Two 4 mm holes, 9 mm apart, let a key reach clamp screws inside a pneumatic swing actuator, and need a cover that keeps dirt out and can be pulled off and refitted by hand. The holes are about 9 mm long, with 4.6 mm countersunk mouths, in a flat aluminium face whose edge lies 2.8 mm from their centre line. On the other side stand two M4 lock nuts, 8.1 mm over the corners, centred 6.7 mm from that line and 14.4 mm apart. The cover sees shop air and oil mist but no pressure; 6,000 a year.

One piece for both holes cannot turn and is harder to lose than two plugs. Moulded NBR resists the oil, and its stretch does the fastening.

Each plug is 4.2 mm in a 4 mm hole, with a 4.6 mm barb 2 mm down that grips the wall. A 2.2 mm bore makes the plug hollow, so it folds inward when pushed and comes out by hand. The tip tapers to 3.6 mm to find the hole. At 3.2 mm long the plugs use a third of the depth.

The plate is 13.6 x 5.2 x 0.8 mm. Its half width of 2.6 keeps it inside the 2.8 mm to the edge and just clear of the nuts' corners. It just covers the countersinks, and its upper edge is rounded by 0.3 mm. The mould parts at the plate's underside.

CAD program (FreeCAD, mm):

```python
"""Cap. Lies on z = 0; its hollow, barbed plugs are drawn unsqueezed."""

import FreeCAD as App
import Part
from FreeCAD import Vector

EDGE = 0.3  # edge break and lead-in
CLAMP_PITCH = 9
CAP_L, CAP_W, CAP_T, CAP_R = 13.6, 5.2, 0.8, 1.8
PLUG_D, PLUG_H, PLUG_BORE, BARB_D, BARB_AT = 4.2, 3.2, 2.2, 4.6, 2


def half_section(points):
    """A face to revolve about z, from (radius, z) corners."""
    corners = [Vector(r, 0, z) for r, z in points]
    return Part.Face(Part.makePolygon(corners + corners[:1]))


stem, barb = PLUG_D / 2, BARB_D / 2
plug = half_section([(PLUG_BORE / 2, 0), (stem, 0), (stem, EDGE - BARB_AT), (barb, -BARB_AT), (barb, -BARB_AT - EDGE),
                     (stem - EDGE, -PLUG_H), (PLUG_BORE / 2, -PLUG_H)]).revolve(Vector(0, 0, 0), Vector(0, 0, 1), 360)

cap = Part.makeBox(CAP_L, CAP_W, CAP_T, Vector(-CAP_L / 2, -CAP_W / 2, 0))
cap = cap.makeFillet(CAP_R, [e for e in cap.Edges if e.BoundBox.ZLength > CAP_T / 2])
cap = cap.makeFillet(EDGE, [e for e in cap.Edges if e.CenterOfMass.z > CAP_T - 0.01])
cap = cap.multiFuse([plug.translated(Vector(x, 0, 0)) for x in (-CLAMP_PITCH / 2, CLAMP_PITCH / 2)])

result = cap.removeSplitter()
Part.show(result)
```
